The front of a cleaning robot rides on a swivelling caster, whose roller is made of two identical pieces joined face to face at mid-width. Design that piece; 100,000 are needed each year.

The roller turns freely on a fixed steel pin 2.5 mm across, 12.5 mm above the floor, between cheeks 19 mm apart. Around the pin there is 13.3 mm of room to the walls, but only 12.7 mm to an edge of the caster's body that crosses 9.5 mm above the pin and 8.5 mm farther from the swivel. It carries about 5 N with the water tank empty, at up to 0.38 m/s or 290 rpm, and drops off 10 mm door bars. It must roll and pivot on wood and tile without marking them, among dust, hair and water, and gets no oil.

Running dry on steel among water and dust calls for acetal, which slides well and hardly swells. The axle height fixes the roller at 25 mm across. At 18 mm wide it has 0.5 mm on each side, so each half is 9 mm. With the caster's body as it is, the roller clears the edge above it by only 0.25 mm, and by 0.17 mm once the load takes up the play on the pin, so grit can jam it. A smaller roller would lower the pin, so I ask the designer of the caster's body to cut that edge back by 1 mm, away from the swivel. That opens the gap there to 0.9 mm, and leaves at least 0.8 mm all around the unloaded roller.

The rim is barrel-shaped, falling 3.6 mm in radius toward the end, so the caster pivots on a narrow patch instead of scrubbing a wide one. A solid half would sink and cool slowly, so I hollow it to a 1.8 mm shell with a hub in the middle.

Each hub has a peg on one side and a hole on the other, 4.2 mm from the axis. Turned face to face, each peg enters the other's hole and is welded there, so one mould makes both halves. The bore tapers from 2.9 mm at the end to 2.7 at the joint, which draws easily and puts the bearing near the middle.

The model, in build123d:

```python
"""Caster half. Two of them make the hollow roller; each one's peg is welded into the other's hole.
The pin's axis stands along z here: the joint is at z = 0, the outer end at z = 9."""

from math import acos, atan2, cos, degrees, hypot, radians, sin, tan
from build123d import *

def polar(r, angle, about=(0, 0)):
    return about[0] + r * cos(radians(angle)), about[1] + r * sin(radians(angle))


DRAFT = 0.7
LEAD_IN = 0.3
CASTER_D, CASTER_W = 25, 18


def disc(d, at=(0, 0)):
    return Face(Wire.make_circle(d / 2, Plane((*at[:2], 0))))


def upward(edges):
    face = Face(Wire(edges))
    return face if face.normal_at().Z > 0 else -face


def closed(arcs):
    """A face through (start, middle, end) arcs and the straight lines between them."""
    edges = []
    for (a, middle, b), following in zip(arcs, arcs[1:] + arcs[:1]):
        if middle is not None:
            edges.append(Edge.make_three_point_arc(a, middle, b))
        if (b - following[0]).length > 1e-6:
            edges.append(Edge.make_line(b, following[0]))
    return upward(edges)


def belt(circles, inset=0):
    """The outline drawn taut round (x, y, r) circles, anticlockwise; a negative r bends inward."""
    circles = [(x, y, r - inset) for x, y, r in circles]
    normals = [degrees(atan2(b[1] - a[1], b[0] - a[0]) - acos((a[2] - b[2]) / hypot(b[0] - a[0], b[1] - a[1]))) for a, b in zip(circles, circles[1:] + circles[:1])]
    arcs = []
    for k, (x, y, r) in enumerate(circles):
        sweep = (normals[k] - normals[k - 1]) % 360 - (360 if r < 0 else 0)
        arcs.append(tuple(Vector(*polar(r, normals[k - 1] + sweep * f, (x, y))) for f in (0, 0.5, 1)))
    return closed(arcs)


def slot(a, b, width):
    return belt([(*a[:2], width / 2), (*b[:2], width / 2)])


def merged(first, *others, less=(), within=None):
    """One sketch from several."""
    shape = Sketch([first]) + list(others) if others else Sketch([first])
    for cut in less:
        shape = shape - cut
    return Sketch((shape & within if within is not None else shape).faces())


SIDE_VIEW = Plane((0, 0, 0), x_dir=(1, 0, 0), z_dir=(0, -1, 0))  # sketch in x and z, depth along -y


def drafted(sketches, z0, z1, draft=DRAFT, on=Plane.XY):
    """Each sketch extruded from z0, where it has its size, narrowing toward z1."""
    solids = []
    for face in [f for s in (sketches if isinstance(sketches, list) else [sketches]) for f in s.faces()]:
        face, height = face if face.normal_at().Z > 0 else -face, Vector(0, 0, abs(z1 - z0))
        solid = Solid.extrude_taper(face, height, draft) if draft else Solid.extrude(face, height)
        solids.append((solid if solid.center().Z * (z1 - z0) > 0 else solid.mirror(Plane.XY)).moved(on.location * Pos(0, 0, z0)))
    return solids


def pad(sketches, z0, z1, draft=DRAFT, on=Plane.XY, mode=Mode.ADD):
    add(drafted(sketches, z0, z1, draft, on), mode=mode)


def pocket(sketches, z0, z1, draft=DRAFT, on=Plane.XY):
    pad(sketches, z0, z1, draft, on, Mode.SUBTRACT)


def cones(points, d0, d1, z0, z1, on=Plane.XY):
    planes = [Plane(on.from_local_coords((p[0], p[1], z0)), x_dir=on.x_dir, z_dir=on.z_dir * (1 if z1 > z0 else -1)) for p in points]
    return [Solid.make_cone(d0 / 2, d1 / 2, abs(z1 - z0), p) if d0 != d1 else Solid.make_cylinder(d0 / 2, abs(z1 - z0), p) for p in planes]


def taper(height, draft=DRAFT):
    return abs(height) * tan(radians(draft))


def holes(points, d, mouth, floor, draft=0, on=Plane.XY):
    add(cones(points, d, d - 2 * taper(floor - mouth, draft), mouth, floor, on), mode=Mode.SUBTRACT)


def bores(points, d, mouth, floor, draft=0, on=Plane.XY):
    """Holes with a lead-in."""
    holes(points, d, mouth, floor, draft, on)
    add(cones(points, d + 2 * LEAD_IN, d - 2 * LEAD_IN, mouth, mouth + (2 if floor > mouth else -2) * LEAD_IN, on), mode=Mode.SUBTRACT)


r, half = CASTER_D / 2, CASTER_W / 2
crown = lambda inset: (Vector(r - inset, 0), Vector(r - 0.85 - inset, (half - inset) / 2), Vector(r - 3.6 - 0.4 * inset, half - inset))
corner = lambda *p: (Vector(*p), None, Vector(*p))
with BuildPart() as part:
    revolve(closed([crown(0), corner(0, half), corner(0, half - 1.8), crown(1.8)[::-1]]).moved(SIDE_VIEW.location), Axis.Z)
    pad(merged(disc(5.8), slot((0, -4.2), (0, 4.2), 3.8)), half - 1, 0)
    add(cones([(0, 4.2)], 1.84, 1.84, 0, -3))
    bores([(0, -4.2)], 1.8, 0, 3.5)
    bores([(0, 0)], 2.88, half, -1, 0.55)
    pocket(disc(2 * r - 10.5) - disc(6), half + 1, half - 0.4, 0)

result = part.part
```
